A rigid band holds the thigh in a walking brace, and this padding lines it; up to 615 N passes through it when the hip drive works at its peak. Seen from above, with the limb's middle as datum, the band's inner face is flat for 60 mm at 73 mm to the outer side, turns a quarter circle of 50 mm radius behind the thigh, and runs 55 mm straight on across the back. There the metal ends, and only a soft strap closes the loop between the legs, 73 mm to the inner side. The band is 90 mm high. Three level slots, each 44 × 17 mm, lie one above another in its straight part across the back. Four screw heads, 7.6 mm across and 2.2 mm high, stand on the flat at 24 mm either side of its middle and 27 mm above and below. A 1 mm washable cloth will be bonded to the skin side, and 140 mm must stay clear for the limb. The padding hangs on hook tape that is stuck to the band, and comes off for washing. We use 120 a year.

The limb must not feel metal edges or screw heads. The padding is cut flat from foam sheet and takes the band's curve when it is fitted, so no mould is needed.

It is drawn 5 mm thick. With the cloth that makes 6 mm on the band's side, which would leave just the 140 mm asked for. But the hook tape lies behind it, and at about 1 mm thick it leaves only 139 mm, so the sheet must come down to 4 mm. Behind the thigh the band backs it over about 105 × 90 mm, less 2,060 mm² of slots, so 615 N is some 83 kPa. Soft upholstery foam would go flat under that, and the limb would feel the metal. The sheet must therefore be a firm closed-cell foam that gives by less than half at 83 kPa, with a loop face for the hook tape on the band's side, within the 4 mm.

At 94 mm high it stands 2 mm past the band at top and bottom, and so covers both metal edges. Four 9 mm holes clear the screw heads, which at 2.2 mm sink well below the foam's surface.

Past the band's free end a soft wing curls on through 60°, toward the strap. Without it the end of the metal would press into the inner thigh. The whole piece is about 227 mm long when flat.

The model, in build123d:

```python
"""Thigh foam."""

from math import degrees, radians
from build123d import *

HIP_RANGE = (-25, 110)
HIP_D = 124
CHANNEL_WALL = 8
CUFF_SCREW_PITCH = 54
THIGH_LINK = dict(disc=HIP_D, length=304, tongue=40, travel=HIP_RANGE, cuff=200, cover_screws=(115, 275))
LINER_WING = 60
LINER_H = 94
LINER_HOLE = 9
CLOTH_T = 1
THIGH_CUFF = dict(radius=73, bend=50, reach=55, liner=6, link=THIGH_LINK, corner=42, facing=1, slots=3)
DOWN = (Align.CENTER, Align.CENTER, Align.MAX)


def holes(places, *steps):
    """Stepped holes that run down -z from each place; a step is (diameter, depth)."""
    with Locations(*places):
        for d, depth in steps:
            Cylinder(d / 2, depth, align=DOWN, mode=Mode.SUBTRACT)


def step_length(step):
    return step[0] * abs(radians(step[1])) if isinstance(step, tuple) else step


def on_track(track, s):
    """The place at length s: x along the track, y to its left."""
    (x, y), heading, steps = track
    place = Location((x, y, 0), (0, 0, heading))
    for k, step in enumerate(steps):
        run = s if k == len(steps) - 1 else min(s, step_length(step))
        if isinstance(step, tuple):
            r = step[0] if step[1] > 0 else -step[0]
            place = place * Pos(0, r) * Rot(0, 0, degrees(run / r)) * Pos(0, -r)
        else:
            place = place * Pos(run, 0)
        s -= run
    return place


def strip_plan(track, t):
    """The strip seen along its bends."""
    edge_point = lambda s, side: tuple((on_track(track, s) * Pos(0, side * t / 2)).position)[:2]
    with BuildSketch() as plan:
        with BuildLine():
            s = 0
            for step in track[2]:
                run = step_length(step)
                for side in (-1, 1):
                    if isinstance(step, tuple):
                        ThreePointArc(edge_point(s, side), edge_point(s + run / 2, side), edge_point(s + run, side))
                    else:
                        Line(edge_point(s, side), edge_point(s + run, side))
                s += run
            for end in (0, s):
                Line(edge_point(end, -1), edge_point(end, 1))
        make_face()
    return plan.sketch


def through_strip(track, t, spots):
    """Places on the right-hand face of a strip, for holes at (s, z)."""
    return [on_track(track, s) * Pos(0, -t / 2, z) * Rot(90, 0, 0) for s, z in spots]


def link_half(link):
    return link["tongue"] / 2 + CHANNEL_WALL


def cuff_screws(link):
    x = link_half(link) - CHANNEL_WALL / 2
    return [(side * x, -link["cuff"] + up * CUFF_SCREW_PITCH / 2) for side in (-1, 1) for up in (-1, 1)]


def cuff_flat(cuff):
    return link_half(cuff["link"]) + 2


def cuff_track(cuff, out):
    """Flat on the limb's outer side, then a quarter round behind it and on across, this far outside the band's inner face; x points to the outer side, and y to the rear."""
    flat = cuff_flat(cuff)
    return (cuff["radius"] + out, -flat), 90, [2 * flat, (cuff["bend"] + out, 90), cuff["reach"]]


def cuff_opening(cuff):
    """From the band's end to the strap between the legs."""
    return 2 * cuff["radius"] - cuff["bend"] - cuff["reach"]


def liner_layer(cuff, cloth):
    """Track and thickness of the foam, or of its cloth face; the soft wing curls on past the band's end."""
    t = CLOTH_T if cloth else cuff["liner"] - CLOTH_T
    depth = cuff["liner"] - t / 2 if cloth else t / 2
    start, heading, steps = cuff_track(cuff, -depth)
    return (start, heading, [*steps, (cuff_opening(cuff) - cuff["liner"] / 2 - depth, LINER_WING)]), t


def liner_spots(cuff):
    """The screws, along that track."""
    return [(cuff_flat(cuff) + y, z + cuff["link"]["cuff"]) for y, z in cuff_screws(cuff["link"])]


cuff = THIGH_CUFF
cloth = False

track, t = liner_layer(cuff, cloth)
with BuildPart() as liner:
    extrude(strip_plan(track, t), amount=LINER_H / 2, both=True)
    if not cloth:
        holes(through_strip(track, t, liner_spots(cuff)), (LINER_HOLE, t))

result = liner.part
```
